A charcoal grill has an air shutter that the user slides sideways with a bare finger while cooking. Design the grip for it.

The datum is the outer end of a steel spacer tube, 7 mm outside, on the shutter's stem. Your part butts against that end and is held by the stem, an M4 stud that stands 9 mm beyond it. It must come off by hand, so that the shutter can be taken out for cleaning. The bowl's hot iron wall lies 3.2 mm behind the datum, and the grip moves along it without touching.

The stem may reach 115 C, but the surface that fingers touch has to stay below 65 C. Normal sliding takes up to 15 N; a knock can put 100 N sideways on the grip, about 15 mm out from the datum. Greasy hands and damp cloths are normal. We fit one per grill, 30,000 a year.

Bare fingers near hot iron call for a poor conductor, so the grip is beech, turned from dowel with the grain along its axis, then stained and varnished.

It is 19 mm long, with a rounded head 18.5 mm across for the finger, a waist of 11 mm and a collar of 15.5 mm. Its curves are open enough for a turning tool.

Wood won't hold an M4 thread that is undone for cleaning. A self-tapping brass insert, 6.5 mm outside and 8 mm long, goes into a 5.8 mm pilot hole. The hole is 11 mm deep, which clears the stud's 9 mm, and it is blind, so no hot metal shows at the head.

With 100 N at 15 mm, the waist sees about 700 Nmm on 120 mm3, or 6 MPa, which beech bears easily. The wood round the insert is the weak place: about 18 MPa across the grain, where beech dents near 10 MPa. That knock has to be tested, as does the surface temperature.

The model, in FreeCAD:

```python
"""Knob."""

import FreeCAD as App
import Part
from FreeCAD import Vector
import math

KNOB_L, HEAD_R, WAIST_R, BEAD_R, GROOVE_R, COLLAR_R = 19, 9.25, 5.5, 6.8, 6, 7.75
KNOB = [(0, 0, 0), (COLLAR_R, 0, 0.8), (COLLAR_R, 3.4, 0.8), (GROOVE_R, 3.6, 0.5), (BEAD_R, 5.6, 1.5), (WAIST_R, 7.2, 1.5), (WAIST_R, 9, 1.5),
        (HEAD_R, 12.5, 3), (HEAD_R, 17, 3), (2.5, KNOB_L, 15), (0, KNOB_L, 0)]
PILOT_D, PILOT_DEEP = 5.8, 11


def top_line(corners):
    """The knob's half section, from the axis outwards, with its corners (radius, height, fillet) rounded."""
    points = [Vector(x, 0, z) for x, z, _ in corners]
    edges = []
    start = points[0]
    for i in range(1, len(corners) - 1):
        corner, radius = points[i], corners[i][2]
        back = (points[i - 1] - corner).normalize()
        ahead = (points[i + 1] - corner).normalize()
        half = back.getAngle(ahead) / 2
        setback = radius / math.tan(half)
        arc_start = corner + back * setback
        arc_mid = corner + (back + ahead).normalize() * (radius / math.sin(half) - radius)
        arc_end = corner + ahead * setback
        edges.append(Part.LineSegment(start, arc_start).toShape())
        edges.append(Part.Arc(arc_start, arc_mid, arc_end).toShape())
        start = arc_end
    edges.append(Part.LineSegment(start, points[-1]).toShape())
    edges.append(Part.LineSegment(points[-1], points[0]).toShape())
    return Part.Face(Part.Wire(edges))


knob = top_line(KNOB).revolve(Vector(0, 0, 0), Vector(0, 0, 1), 360)
knob = knob.cut(Part.makeCylinder(PILOT_D / 2, PILOT_DEEP))

result = knob
Part.show(result)
```
